Bearing for the last hinge of a prosthetic finger, where pin, return spring and closing cord share a very small space. Positions are from the middle of the fingertip's tongue, along the pin.
- Pin: hardened steel, 2 mm, fixed in the other segment.
- Tongue: 7.4 mm wide, with two ears reamed to 4.4 mm and a slot of 4.6 mm between them. It moves in a fork 8 mm wide and turns by 90°.
- Spring: between −1.0 and +2.2, never less than 5.0 mm inside.
- Cord: 0.8 mm, at −1.6. With the finger open its centre must pass 2 mm from the pin's axis. The motor pulls it with up to 89 N, and it bends here by about 25°; as the finger closes it lifts clear.
- Dust and splashes. 600 a year.

One piece can do three jobs here: run on the pin, carry the spring and guide the cord. I turn it from acetal, which runs on steel with little grease and is kind to a braided cord.

The bore is turned to 2.05 mm, 0.05 mm over the pin. Pressing the bush in narrows it by about 0.02 mm within the ears, where the printed tongue gives way too, so about 0.03 mm of play is left. The outside, 4.46 mm, presses into both ears and ties them together across the slot. At 7.6 mm long it stands 0.1 mm out at each side, so acetal and not the printed tongue rubs on the fork. Chamfered ends help it in.

A groove 1.2 mm wide, turned down to 3.2 mm, puts the cord's centre at (3.2 + 0.8) / 2 = 2 mm and keeps it beside the spring. It leaves 0.57 mm of wall over the pin. The cord presses there with 2 × 89 × sin 12.5° = 39 N. The bush turns with the fingertip, so the cord hardly slides in it.

The part in build123d (millimetres):

```python
"""Tip bush."""

import math
from bisect import bisect
from typing import NamedTuple
from build123d import *

WRIST_Z = 155
SEAM = 0.3  # between shells that move or come off
FINGERS = ["Index", "Middle", "Ring", "Little"]
DIGITS = [*FINGERS, "Thumb"]
THUMB_ROOT, THUMB_RISE = (-69.5, 0, 207.5), 42  # the thumb's rows run from its end joint, rising outward
TIP_DOME = 6  # length over which a fingertip closes
ROWS = {
    "Palm": [(WRIST_Z, -30, 30, -30, 30, 2, 2), (164, -32.5, 30, -29, 30, 2.1, 2.4), (174, -38, 31.5, -27, 29.5, 2.3, 3), (187, -43, 34.5, -24, 28, 2.5, 3.4),
             (200, -46, 37.5, -21, 26, 2.7, 3.3), (214, -48, 38, -17, 24.5, 2.9, 3), (226, -46.5, 38.5, -12.5, 24, 2.9, 2.9), (237, -43, 36, -6.5, 21.5, 2.8, 2.8),
             (246, -40, 33, -1, 17.5, 2.6, 2.6), (253, -37, 32, 2, 13.5, 2.4, 2.4), (259, -36, 32, 4, 11, 2.4, 2.4), (266, -36, 32, 5.5, 11, 2.4, 2.4)],  # last: fullness of the heel
    "Index": [(196, -26, -14, -4, 10, 2), (212, -39, -19, -9, 14, 2.1), (228, -45, -23, -9, 16, 2.2), (242, -45.8, -25.5, -5.5, 16, 2.3), (253, -45.7, -26.6, -3.5, 14, 2.3),
              (265, -45.7, -27.3, -3, 14, 2.3), (278, -46.2, -28, -2.5, 13.5, 2.3), (291, -46, -29.2, -1, 13.5, 2.3), (302, -45.8, -29.3, 0, 13.3, 2.3),
              (311, -45.6, -29.6, 2, 14.5, 2.3), (317, -45, -30.3, 3.5, 15, 2.2), (326, -43.5, -32, 5.5, 14, 2.1)],
    "Middle": [(196, -10, 2, -4, 8, 2), (212, -16, 0, -11, 10, 2.1), (228, -20, 0, -11.5, 15, 2.2), (242, -20.5, -1, -7.5, 15.5, 2.3), (253, -20, -2.2, -4, 14, 2.3),
               (264, -20, -2.9, -3, 14.5, 2.3), (275, -21.3, -3.9, -2, 15.5, 2.3), (287, -23.2, -5, 0, 16.3, 2.3), (302, -23.2, -6.3, 4, 19, 2.3),
               (313, -23.2, -6.8, 7.5, 21.5, 2.3), (323, -23.6, -7, 13, 27, 2.3), (329, -23, -8, 16, 29, 2.2), (338, -21.5, -9.5, 19.5, 29, 2.1)],
    "Ring": [(196, 4, 14, -4, 8, 2), (212, 3, 17, -9, 10, 2.1), (228, 1, 19, -9, 16, 2.2), (242, 1, 18.6, -6, 16, 2.3), (253, 1.8, 18.3, -3, 14.5, 2.3),
             (263, 2.4, 18.3, 0, 17, 2.3), (275, 2.6, 19.5, 4, 20.3, 2.3), (285, 3.9, 19.8, 8, 24, 2.3), (297, 5.2, 20, 13.5, 28.5, 2.3),
             (307, 6.2, 21, 18.5, 33.5, 2.3), (315, 7.2, 20.4, 24.5, 39, 2.2), (325, 7.5, 18.5, 31.5, 42, 2.1)],
    "Little": [(196, 16, 26, 0, 12, 2), (220, 21, 37, 1, 22, 2.1), (233, 23.5, 39.5, 6.5, 25, 2.3), (243, 24.5, 40, 10.5, 25.5, 2.3), (252, 25.4, 40.4, 13.5, 28, 2.3),
               (261, 26.1, 40.3, 16, 29.5, 2.3), (270, 26.7, 40.2, 17.5, 30, 2.3), (278, 27, 40.3, 18.3, 30, 2.3), (287, 27.3, 40, 19.5, 30.5, 2.2), (297, 29, 38, 21, 29, 2.1)],
    "Thumb": [(-66, -4, 12, -8, 12, 2), (-58, -8.5, 19, -7, 21, 2), (-47, -9.8, 22, 1, 30, 2), (-34, -10.7, 21, 9.5, 34, 2.1), (-21, -11.6, 17, 14, 35, 2.2),
              (-11, -10.3, 12.3, 15.5, 35, 2.2), (-3, -8.3, 9.6, 16.5, 35, 2.1), (4, -8.2, 9.6, 17, 35.5, 2), (13, -9.3, 10.7, 17, 36.5, 2), (23, -7.3, 11.8, 18, 36.5, 2),
              (33, -5, 10.7, 20.5, 35.5, 2), (46, -6.5, 6.5, 22.5, 34.5, 2)],
    # z, how far the thumb's and the little finger's edge curl to the palm side, how steeply the sections rise over the thumb
    "Arch": [(WRIST_Z, 0, 0, 0), (162, 3, 0, 0.02), (175, 13, 0.5, 0.15), (190, 18, 2, 0.45), (205, 16, 4.5, 0.6), (220, 9, 8, 0.5), (235, 3, 13, 0.3),
             (246, 0, 15, 0.1), (256, 0, 16, 0), (266, 0, 18, 0)]}
KNUCKLE_Y, KNUCKLE_Z = 5.2, 252  # index, middle and ring finger turn on one pin
SHORT_PIN = 12
MEDIUM_PIN = 14
LONG_PIN = 16
THUMB_PIN_L = 22
KNUCKLE_WAY, LITTLE_WAY, MIDDLE_WAY, THUMB_WAYS = ((9.5, 6.6), 8.4), ((6.3, 5), 6.6), ((5, 3.6), 3.3), [((10, 6), 7), ((5.6, 5.6), 5.6)]
DEEP_WAY = ((10.1, 5.9), 9)  # the middle finger's knuckle has the same levers, with its eye deeper under the skin
END_WAY, END_SIDE = ((9.2, -1.2), 1.3), -1.6  # at a finger's end joint the cord lies beside the spring in a groove of the bush, and its eye is the pin in the fingertip to which it is tied
FINGER_HINGES = {"Index": [(KNUCKLE_Z, 11, KNUCKLE_WAY, LONG_PIN), (280, 8.8, MIDDLE_WAY, LONG_PIN), (303, 7.2, END_WAY, MEDIUM_PIN)],
                 "Middle": [(KNUCKLE_Z, 11.8, DEEP_WAY, LONG_PIN), (288, 9, MIDDLE_WAY, LONG_PIN), (314, 7.2, END_WAY, MEDIUM_PIN)],
                 "Ring": [(KNUCKLE_Z, 10.8, KNUCKLE_WAY, LONG_PIN), (277.5, 8.6, MIDDLE_WAY, LONG_PIN), (306.5, 7.1, END_WAY, MEDIUM_PIN)],
                 "Little": [(244, 8.4, LITTLE_WAY, MEDIUM_PIN), (261, 7.4, MIDDLE_WAY, MEDIUM_PIN), (277.5, 6.5, END_WAY, SHORT_PIN)]}
THUMB_HINGES = [(11.8, THUMB_WAYS[0], THUMB_PIN_L, 9.6), (10, THUMB_WAYS[1], LONG_PIN, 10)]  # last: radius of the cheeks
THUMB_PIN, THUMB_LEAN, THUMB_ROLL = (-51.5, 23, 192), 14, 54  # base pin, its lean from z; roll of the end joint about the thumb
THUMB_TILT = 8  # the base pin leans to the palm side, so that the thumb swings in on the wrist's side of a can
TONGUE_W, THUMB_TONGUE_W = 7.4, 14.4
PIN_D = 2
THUMB_PIN_D = 3
BUSH_PLAY, BUSH_PRESS, BUSH_PROUD, GROOVE_D, GROOVE_W = 0.05, 0.06, 0.1, 3.2, 1.2
SPRINGS = {"Knuckle spring": (0.6, 9.5, 6, 110, 8.5, 8.2, 4.7, 0), "Return spring": (0.55, 5.5, 6, 40, 5, 4.4, 4.4, 0), "Tip spring": (0.5, 5.8, 5, 35, 5, 4.4, 4.6, 0.6)}
COIL_GAP = 0.05
COIL_ROOM = 0.9
CORD_D = 0.8
EYELET_HEAD = 3
CHAMFER = 0.3


def between(rows, at):
    """The row at any station, on curves that pass through the given rows and never overshoot them."""
    at = min(max(at, rows[0][0]), rows[-1][0])
    k = min(bisect([r[0] for r in rows], at), len(rows) - 1) - 1
    rate = lambda i: [(b - a) / (rows[i + 1][0] - rows[i][0]) for a, b in zip(rows[i], rows[i + 1])]
    slope = lambda i: [2 * p * q / (p + q) if p * q > 0 else 0 for p, q in zip(rate(max(i - 1, 0)), rate(min(i, len(rows) - 2)))]
    h = rows[k + 1][0] - rows[k][0]
    t = (at - rows[k][0]) / h
    return [(1 + 2 * t) * (1 - t) ** 2 * a + t * (1 - t) ** 2 * h * p + t * t * (3 - 2 * t) * b + t * t * (t - 1) * h * q
            for a, b, p, q in zip(rows[k], rows[k + 1], slope(k), slope(k + 1))]


def digit_point(name, station, turn=None):
    """A point on a digit's skin, turn degrees round from the palm side; without a turn, on its centre line."""
    _, p0, p1, q0, q1, n = between(ROWS[name], station)
    p, q = (p0 + p1) / 2, (q0 + q1) / 2
    if turn is not None:
        a, b = math.sin(math.radians(turn)), math.cos(math.radians(turn))
        dome = math.sqrt(1 - max((station - ROWS[name][-1][0]) / TIP_DOME + 1, 0) ** 2)
        reach = dome / 2 / (abs(a) ** n + abs(b) ** n) ** (1 / n)
        p, q = p + (p1 - p0) * a * reach, q + (q1 - q0) * b * reach
    if name == "Thumb":
        return Vector(THUMB_ROOT) + Vector(p, q, station).rotate(Axis.Y, THUMB_RISE - 90)
    return Vector(p, q, station)


class Spring(NamedTuple):
    wire: float
    coil: float
    turns: int
    preload: float
    leg: float
    seat: float
    slot: float
    offset: float

    def half(self):
        """From the coil's middle to each leg."""
        return self.turns * (self.wire + COIL_GAP) / 2

    def room(self):
        return self.coil / 2 + COIL_ROOM


class Hinge(NamedTuple):
    """frame: origin on the pin, x toward the tip, y to the palm side, so that closing turns about z."""
    digit: str
    link: str
    frame: Plane
    r: float
    way: tuple
    pin: float
    cheek: float
    tongue: float = TONGUE_W
    pin_d: float = PIN_D

    def at(self, x, y, z=0):
        return self.frame.from_local_coords((x, y, z))

    def entry(self):
        """The side from which the pin goes in."""
        return -1 if (self.digit, self.link) == ("Little", "base") else 1

    def is_end(self):
        """A finger's end joint."""
        return self.way is END_WAY

    def spring_name(self):
        return "Tip spring" if self.is_end() else "Return spring" if self.way in (MIDDLE_WAY, LITTLE_WAY) else "Knuckle spring"

    def spring(self):
        return Spring(*SPRINGS[self.spring_name()])

    def bush_name(self):
        return "Thumb bush" if self.tongue == THUMB_TONGUE_W else {"Tip spring": "Tip bush", "Return spring": "Bush", "Knuckle spring": "Knuckle bush"}[self.spring_name()]

    def fairlead(self):
        """Where the tendon leaves the fork; in the palm that is an eyelet, whose whole head lies behind the tongue."""
        height, head = self.way[1], EYELET_HEAD * (self.link == "base")
        return self.at(-math.sqrt((self.r + SEAM) ** 2 - (height - head) ** 2), height, END_SIDE * self.is_end())

    def eye(self):
        """Where it enters the tongue."""
        return self.at(*self.way[0], END_SIDE * self.is_end())

    def lever(self, angle):
        """The tendon's, with the hinge closed so far."""
        eye, fairlead = (self.frame.to_local_coords(point) for point in (self.eye(), self.fairlead()))
        eye = eye.rotate(Axis.Z, angle)
        return max(eye.cross(fairlead).Z / (eye - fairlead).length, ((GROOVE_D if self.is_end() else self.pin_d) + CORD_D) / 2)

    def cord(self, angle):
        """Cord that closing by this angle takes."""
        return math.radians(angle) * sum(self.lever(angle * (k + 0.5) / 10) for k in range(10)) / 10


def digit_hinges(name):
    if name == "Thumb":
        out = Vector(-1, 0, 0).rotate(Axis.Y, THUMB_LEAN)
        base = Plane(THUMB_PIN, x_dir=out, z_dir=Vector(0, 0, -1).rotate(Axis.X, -THUMB_TILT).rotate(Axis.Y, THUMB_LEAN))
        along = Vector(-1, 0, 0).rotate(Axis.Y, THUMB_RISE)
        end = Plane(digit_point(name, 0), x_dir=along, z_dir=along.cross(Vector(0, 1, 0).rotate(Axis((0, 0, 0), along), -THUMB_ROLL)))
        return [Hinge(name, "base", base, *THUMB_HINGES[0], THUMB_TONGUE_W, THUMB_PIN_D), Hinge(name, "tip", end, *THUMB_HINGES[1])]
    hinges = []
    for link, (z, *sizes) in zip(("base", "middle", "tip"), FINGER_HINGES[name]):
        centre, along = digit_point(name, z), digit_point(name, z + 6) - digit_point(name, z - 6)
        frame = Plane((centre.X, KNUCKLE_Y if z == KNUCKLE_Z else centre.Y, z), x_dir=(0, along.Y, along.Z), z_dir=(-1, 0, 0))
        hinges.append(Hinge(name, link, frame, *sizes, sizes[0]))
    return hinges


CHAINS = {name: digit_hinges(name) for name in DIGITS}
HINGES = [hinge for name in DIGITS for hinge in CHAINS[name]]


def bush_sizes(name):
    """Bore, outside and half length."""
    hinge = next(hinge for hinge in HINGES if hinge.bush_name() == name)
    return hinge.pin_d + BUSH_PLAY, hinge.spring().seat + BUSH_PRESS, hinge.tongue / 2 + BUSH_PROUD


def turned(profile):
    """A solid of revolution about z from (diameter, z) corners."""
    with BuildPart() as round_part:
        with BuildSketch(Plane.XZ):
            Polygon(*[(d / 2, z) for d, z in profile], align=None)
        revolve(axis=Axis.Z)
    return round_part.part


def tube(bore, outside, start, end, edge=0.0):
    corners = [(outside - 2 * edge, start), (outside, start + edge), (outside, end - edge), (outside - 2 * edge, end)] if edge else [(outside, start), (outside, end)]
    return turned([(bore, start), *corners, (bore, end)])


name = "Tip bush"

bore, outside, half = bush_sizes(name)
with BuildPart() as bush:
    add(tube(bore, outside, -half, half, CHAMFER))
    if name == "Tip bush":
        add(tube(GROOVE_D, 2 * outside, END_SIDE - GROOVE_W / 2, END_SIDE + GROOVE_W / 2), mode=Mode.SUBTRACT)  # for the tendon

result = bush.part
```
